Please design the window for the tail lamp of a palm-sized quadcopter. It fills the gap between the roof of the ABS upper shell and the battery pack, which slides out aft below it.

Datum: the floor under the craft's middle, y aft, z up, in mm.

- Shell's inner sides: x ±12.4 at y 31.5, closing to ±11.0 at y 35.3, both at z 41; under the roof ±11.4 and ±10.8.
- Roof's underside: z 52.6 at y 31.5, falling to 49.9 at y 35.3, and 0.8 lower at the sides.
- Roof's rear edge: hollow in plan, radius 21, at y 32.3 in the middle.
- Pack: 21.1 wide, its top at z 46.1 where y is 32.3, falling 0.24 per mm aft. It must never rub.
- Lamp: a red one at x 2.4, y 9.6, z 58, facing aft.

The lamp should show when lit, and the inside of the craft should stay hidden. It carries no load, but the pack's user will touch it. Yearly need: 100,000.

Light has to pass while the inside stays hidden, so the material is smoked polycarbonate, injection moulded. It also stands being poked by the hand that draws the pack.

The outer face is hollow in plan, like the roof's edge above it. Its radius grows from 19 mm at z 54 to 70 mm at z 44, so the face blends from the curved roof edge to the nearly straight mouth below. The wall is 1.4 mm fore and aft, or about 1.3 mm square to its face. The outline follows the shell's inside with 0.02 mm to spare, and is cemented there.

The lower edge is arched, from z 46.0 at the sides to 47.4 in the middle. This leaves 1.3 mm over the middle of the pack and at least half a millimetre over its edges.

Rows of dimples, 0.8 mm wide and 0.35 mm deep, cover the outer face and scatter the light of the single lamp.

The part in FreeCAD (millimetres):

```python
"""Tail lens."""

import math
import FreeCAD as App
import Part
from FreeCAD import Vector

WALL = 1.0
SEAM_Z, BODY_TILT = 49.1, 13.5
PAST = 4  # the sections of the upper shell each run this far past the seam
TAIL = [(1, 13.6, 12.3, 60.4, 3, 35.9, 2.4), (11, 13.6, 12.3, 61.6, 3, 34.6, 2.4), (31.5, 13.4, 12.4, 53.7, 3, 32.1, 2.4), (35.3, 12, 11.8, 51, 2.2, 31.6, 1.4)]
TAIL_END = TAIL[-1][0]
TAIL_CAMBER = 0.8
LENS_TOP, LENS_FOOT = (54, 31.3, 19), (44, 35, 70)  # tail lens: z, y at its middle, radius in plan
LENS_T, LENS_SILL, LENS_ARCH = 1.4, 45.8, 1.6
DIMPLE_D, DIMPLE_PITCH = 0.8, (1.55, 1.15)
PACK_W = 21.1
tan = lambda degrees: math.tan(math.radians(degrees))
seam = lambda y: SEAM_Z - y * tan(BODY_TILT)
line = lambda a, b: Part.LineSegment(a, b).toShape()
arc = lambda a, b, c: Part.Arc(a, b, c).toShape()


def tail(inset):
    """The squarer rear of the body, round the battery bay."""
    rows = [(TAIL[0][0] + inset, *TAIL[0][1:]), *TAIL[1:], (TAIL_END + 3, *TAIL[-1][1:])]
    other = lambda p: Vector(-p.x, p.y, p.z)
    wires = []
    for y, half, top_half, top, radius, *_ in rows:
        half, top_half, top, z = half - inset, top_half - inset, top - 1.1 * inset, seam(min(y, TAIL_END))
        radius -= inset
        wide = half + (half - top_half) * PAST / (top - z)
        foot, eave = Vector(wide, y, z - PAST), Vector(top_half, y, top - TAIL_CAMBER)

        # rounded eave, tangent to the side and to the cambered roof
        roof_r = (top_half ** 2 + TAIL_CAMBER ** 2) / (2 * TAIL_CAMBER)
        roof_centre = Vector(0, y, top - roof_r)
        up = (eave - foot).normalize()
        inward = Vector(-up.z, 0, up.x)
        start = foot + inward * radius
        p = start - roof_centre
        along = -p.dot(up) + math.sqrt(p.dot(up) ** 2 - p.dot(p) + (roof_r - radius) ** 2)
        centre = start + up * along
        outward = (centre - roof_centre).normalize()
        low = centre - inward * radius
        high = centre + outward * radius
        middle = centre + (outward - inward).normalize() * radius

        wires.append(Part.Wire([
            line(foot, low),
            arc(low, middle, high),
            arc(high, Vector(0, y, top), other(high)),
            arc(other(high), other(middle), other(low)),
            line(other(low), other(foot)),
            line(other(foot), foot),
        ]))
    return Part.makeLoft(wires, True, True)


def lens_face(x, z):
    """y of the tail lens's outer face."""
    ends = [y + r - math.sqrt(r * r - x * x) for _, y, r in (LENS_TOP, LENS_FOOT)]
    return ends[1] + (ends[0] - ends[1]) * (z - LENS_FOOT[0]) / (LENS_TOP[0] - LENS_FOOT[0])


def lens_band(front, back, half=13, heights=(LENS_FOOT[0], LENS_TOP[0])):
    """A band parallel to the tail lens's outer face, between two distances ahead of it."""
    wires = []
    for z in heights:
        near, far = ([Vector(x, lens_face(x, z) - ahead, z) for x in (-half, 0, half)] for ahead in (back, front))
        wires.append(Part.Wire([arc(*near), line(near[2], far[2]), arc(*far[::-1]), line(far[0], near[0])]))
    return Part.makeLoft(wires, True, True)


half = PACK_W / 2 + 1.5
sill = lambda x: LENS_SILL + LENS_ARCH * (1 - (x / half) ** 2)
top = lambda x: 52.2 - 3.9 * (x / 10) ** 2
spots = []
for k in range(-6, 7):
    x = k * DIMPLE_PITCH[0]
    for row in range(5):
        z = sill(x) + 0.9 + row * DIMPLE_PITCH[1]
        if z < top(x):
            spots.append((x, z))

lens = lens_band(LENS_T, 0).common(tail(WALL + 0.02))

y = TAIL_END - 8
left, right = Vector(-half, y, LENS_SILL), Vector(half, y, LENS_SILL)
low_left, low_right = Vector(-half, y, LENS_FOOT[0] - 1), Vector(half, y, LENS_FOOT[0] - 1)
below = Part.Face(Part.Wire([
    arc(left, Vector(0, y, sill(0)), right),
    line(right, low_right),
    line(low_right, low_left),
    line(low_left, left),
]))
lens = lens.cut(below.extrude(Vector(0, 16, 0)))

dimples = [Part.makeCone(DIMPLE_D / 2 - 0.2, DIMPLE_D / 2 + 0.25, 0.8, Vector(x, lens_face(x, z) - 0.35, z), Vector(0, 1, 0))
           for x, z in spots]
lens = lens.cut(dimples).removeSplitter()

result = lens
Part.show(result)
```
